Background: a cable sleeve hangs in a loop beside a robot's shoulder and then climbs the lower arm. The first hold on the arm takes all the loop's movement.

Requirements, in mm from the shoulder axis along the arm, and in height over the arm's milled land:
- The land is free from 125 to 185 and is 108 wide. Two M6 threads at 166, 60 apart across the arm.
- Below 125 the cast hub stands up to 16 above the land.
- The sleeve is Ø54. Its centre runs 53 above the land, along the arm's middle line.
- It must be held at 100, over the hub, by a bought saddle clamp: 26 wide, M6 holes 76 apart, sleeve centre 27 above its foot.
- Once the piece is on the arm, nobody can get a spanner behind it.
- Pull of the swinging sleeve: 100 N, any direction.
- Make 150 a year, for a dusty hall with oil mist.

The clamp's foot has to lie 53 − 27 = 26 mm above the land, and over a hub that is 16 mm high. A strip folded to a Z makes that step: the foot on the land, a web, and a shelf that reaches back over the hub with 7 mm to spare under the sheet.

It is S235, 3.04 mm thick and 100 mm wide, which fits the 108 mm land. The foot runs from 132 to 180, the shelf down to 78, so the 26 mm clamp at 100 lies wholly on flat sheet. Both bends have a 4 mm inside radius.

The pull of 100 N acts at the sleeve's centre, 66 mm down the arm from the screws and 53 above the land. It bends the foot most when it slants outward and up the arm: its lever is then √(66² + 53²) = 85 mm. Between the screw holes that gives 8,500 / (86.8 × 3.04² / 6) = 64 MPa, low enough for a load that reverses with every swing.

Two holes of 8.7 mm in the shelf take M6 clinch nuts, so the clamp is screwed from outside. The bracket is painted.

The model, in CadQuery:

```python
"""Arm bracket."""

import cadquery as cq

M6_CLEAR = 6.6
OVAL_Y = -180
SHEET_T, SHEET_R = 3.04, 4
SLEEVE_R = 27
CLAMP_HOLES = 38
CLINCH_HOLE = 8.7
LOOP_Y = -233
ARM_CLAMP_X = 100
ARM_BRACKET_SCREWS = [(166, 30), (166, -30)]
ARM_BRACKET = (78, 132, 180, 100)  # its lower end, web, upper end and width

ARM_BRACKET_H = OVAL_Y - LOOP_Y - SLEEVE_R
ARM_BRACKET_NUTS = [(ARM_CLAMP_X, CLAMP_HOLES), (ARM_CLAMP_X, -CLAMP_HOLES)]


def bend(x, z):
    """Selects the edge across the sheet at that corner of the profile."""
    return cq.selectors.NearestToPointSelector((x, 0, z))


low, web, high, width = ARM_BRACKET
bracket = (
    cq.Workplane("XZ")
    .polyline([
        (high, 0), (high, SHEET_T), (web + SHEET_T, SHEET_T), (web + SHEET_T, ARM_BRACKET_H),
        (low, ARM_BRACKET_H), (low, ARM_BRACKET_H - SHEET_T), (web, ARM_BRACKET_H - SHEET_T), (web, 0),
    ])
    .close()
    .extrude(width / 2, both=True)
)
bracket = (
    bracket
    .edges("|Y").edges(bend(web + SHEET_T, SHEET_T) + bend(web, ARM_BRACKET_H - SHEET_T))
    .fillet(SHEET_R)
    .edges("|Y").edges(bend(web, 0) + bend(web + SHEET_T, ARM_BRACKET_H))
    .fillet(SHEET_R + SHEET_T)
)

nut_holes = cq.Workplane("XY").pushPoints(ARM_BRACKET_NUTS).circle(CLINCH_HOLE / 2).extrude(ARM_BRACKET_H + 1)
screw_holes = (
    cq.Workplane("XY", origin=(0, 0, -1))
    .pushPoints(ARM_BRACKET_SCREWS)
    .circle(M6_CLEAR / 2)
    .extrude(SHEET_T + 2)
)

result = bracket.cut(nut_holes).cut(screw_holes)
```
